- One fixed axle carries a chain sheave and, beside it, a free cable pulley at the top of a forklift's mast.
- Datum: the side of the sheave's bearing that faces the pulley; positive lengths run away from the pulley.
- Bearing: bore 40, from 0 to 30.2. A loose ring fills 30.2 to 38.2. The supporting plate runs from 38.2 to 73.2, with a bore of 40.05.
- Inner ring and loose ring must be clamped to that plate, which is the only support.
- Pulley: plastic, bore 46.18, width 42, on the negative side. The sheave stands 1.9 past the datum towards it.
- Chain load: 27 kN, across the bearing's middle. The pulley's load is small.
- The axle is drawn out for service. 200 a year.

The axle is a cantilever. The chain acts 23 mm from the plate, so the bending there is 27 kN x 23 mm = 0.62 kN m. At 40 mm across, that gives about 100 MPa, which C45 bears without hardening. All its faces are round, so it is turned from bar.

The journal measures 40.016: a light press in the bearing, yet it slides through the plate. A shoulder at the datum bears on the inner ring. The far end stops 0.5 mm short of the plate's outer face, so a washer and an M16 bolt in the end pull the whole stack tight.

On the other side the axle is 46 mm across, and the pulley runs on it directly with 0.18 mm of play. A collar 58 mm across and 6 thick keeps the pulley on. Its face lies 45.5 mm from the datum, which leaves the pulley 1.6 mm between collar and sheave.

The part in build123d (millimetres):

```python
"""Short sheave axle."""

import math
from build123d import *

AXLE_D = 40
BEARING_W = 30.2
SPACER_W = 8
JOURNAL_D = AXLE_D + 0.016
END_FLOAT = 0.5
HANGER_T = 35
CABLE_PULLEY_W = 42
AXLE_COLLAR = (3.5, 6)
EX, EY, EZ = Vector(1, 0, 0), Vector(0, 1, 0), Vector(0, 0, 1)
AXES = {"x": EX, "y": EY, "z": EZ}
CUT = Mode.SUBTRACT


def sin(a):
    return math.sin(math.radians(a))


def tan(a):
    return math.tan(math.radians(a))


def spot(axis, level, place):
    """The point at a level along an axis; place is (y, z), (x, z) or (x, y)."""
    u, v = place[:2]
    return Vector({"x": (level, u, v), "y": (u, level, v), "z": (u, v, level)}[axis])


def rounded_edges(points, radii, closed=True):
    """Lines through the points, with an arc at each corner that has a radius."""
    runs = []
    for k, (p, r) in enumerate(zip(points, radii)):
        if not r:
            runs.append([p])
            continue
        a, b = (points[k - 1] - p).normalized(), (points[(k + 1) % len(points)] - p).normalized()
        half = a.get_angle(b) / 2
        runs.append([p + a * (r / tan(half)), p + (a + b).normalized() * (r / sin(half) - r), p + b * (r / tan(half))])
    edges = []
    for run, following in zip(runs, runs[1:] + runs[:closed]):
        if len(run) == 3:
            edges.append(Edge.make_three_point_arc(*run))
        if (following[0] - run[-1]).length > 1e-6:
            edges.append(Edge.make_line(run[-1], following[0]))
    return edges


def sketch(axis, level, corners):
    """A face from corners (u, v) or (u, v, radius)."""
    return Face(Wire(rounded_edges([spot(axis, level, c) for c in corners], [c[2] if len(c) > 2 else 0 for c in corners])))


def rounds(axis, span, d, places=((0, 0),), mode=Mode.ADD):
    low, high = sorted(span)
    add([Solid.make_cylinder(d / 2, high - low, Plane(spot(axis, low, p), z_dir=AXES[axis])) for p in places], mode=mode)


def holes(axis, span, d, places=((0, 0),)):
    rounds(axis, span, d, places, CUT)


def blind_holes(axis, face, depth, d, places):
    """Tapped holes from a face; a negative depth goes against the axis."""
    holes(axis, (face, face + depth), d, places)


def turned(profile, mode=Mode.ADD):
    """A profile of (radius, z) revolved about z."""
    revolve(sketch("y", 0, profile), Axis.Z, mode=mode)


width = CABLE_PULLEY_W
stayed = False

with BuildPart() as p:
    r, end, back, face = JOURNAL_D / 2, BEARING_W + SPACER_W + HANGER_T - END_FLOAT, -width - AXLE_COLLAR[0], -width - sum(AXLE_COLLAR)
    turned([(0, end), (r - 1, end), (r, end - 1), (r, 0), (23, 0), (23, back), (29, back), (29, face + 1), (28, face), (0, face)])
    blind_holes("z", end, -28, 16, [(0, 0)])
    if stayed:
        blind_holes("z", face, 28, 16, [(0, 0)])

result = p.part
```
